Please design the handle for an upright M24 clamping screw, which fixes a lifting attachment to a forklift's fork. The operator turns it by hand, often in gloves, with about 200 N from each hand.

The screw's top is a flat shoulder, 26 mm in diameter, with a spigot 9.8 mm in diameter and 18 mm high in its middle. The handle sits on the shoulder and stays on the screw for good. It swings a full circle; the nearest obstacle is the fork's upright shank, 160 mm from the screw's axis. It stands in the rain all year. Each attachment has two, so 80 a year.

A plain cross bar lets the operator use both hands, so the screw is turned without being pushed sideways. It is bright S355 round bar, 20 mm in diameter, which fills a gloved hand.

At 250 mm long it sweeps a radius of 125 mm and passes the shank with 35 mm for knuckles. Hands about 210 mm apart give 200 N × 0.21 m = 42 Nm, or roughly 9 kN of clamping force on an M24 thread.

A 10 mm cross hole in the middle takes the spigot, which ends 2 mm below the bar's top. That well is filled with weld, but this alone is too weak: the whole 42 Nm then twists the spigot, and on its 185 mm³ that is 227 MPa, where S355 yields in shear at about 205 MPa. So the bar is also welded to the screw's shoulder along both its sides, each seam 20 mm long with a 3 mm throat; about 12 mm apart, these two seams take 3.5 kN each and carry the 42 Nm at about 60 MPa. The bar is weakest at the hole: 200 N × 105 mm on about 632 mm³ is 33 MPa.

The ends are faced and chamfered by 2 mm, so they don't cut gloves. A dark zinc flake coat keeps off rust.

The part in CadQuery (millimetres):

```python
"""Clamp bar, drawn along z about its middle; the screw's axis is x, with +x up."""

import cadquery as cq

CLAMP_BAR = (20, 250)
CLAMP_SPIGOT = 10


def make_clamp_bar():
    d, length = CLAMP_BAR
    return (
        cq.Workplane("XY")
        .circle(d / 2)
        .extrude(length / 2, both=True)
        .faces("|Z")
        .edges()
        .chamfer(2)
        # welded to the spigot on top and to the screw's shoulder along both sides; welds are not drawn
        .cut(cq.Workplane("YZ").circle(CLAMP_SPIGOT / 2).extrude(d, both=True))
    )


result = make_clamp_bar()
```
